- Closes the top of an upright in a welded cabinet frame, and takes one of the screws that hold the machine's deck.
- Upright: steel tube 25 x 40, wall 3, outer corners of radius 4.
- Deck: a 20 mm plate that lies flat on the cap. Its M6 countersunk screw, 35 long, comes down on the tube's middle line across the 25, and 7.5 from the centre along the 40.
- Load: deck and everything on it, about 110 kg; if the frame rocks, two posts share it, some 550 N each.
- Indoors, dry.
- 80 a year.

The tube fixes the outline, so what I choose is the thickness and how the screw holds. I cut the cap from 6 mm S235, which welds to the post, with the tube's own 25 x 40 outline and radius 4, so that nothing stands out past the frame. An M6 thread tapped straight into it has six turns; a cap as thin as the tube's wall would give only three. The screw's tip runs on 9 mm into the hollow post, where nothing is in its way. 550 N of weight goes straight down into the tube's walls, and hardly loads the cap. Laser cutting and one tapped hole are all it needs.

CAD program (OpenSCAD, mm):

```openscad
// Post cap.

$fn = 96;

tube_w = 25;
tube_h = 40;
tube_r = 4;
post_cap_t = 6;
hole_d = 6;
eps = 0.01;

module rounded_rectangle(w, h, r) {
    offset(r) square([w - 2 * r, h - 2 * r], center = true);
}

difference() {
    linear_extrude(post_cap_t) rounded_rectangle(tube_w, tube_h, tube_r);

    translate([0, (tube_w - tube_h) / 2, -eps])
        cylinder(d = hole_d, h = post_cap_t + 2 * eps);
}
```
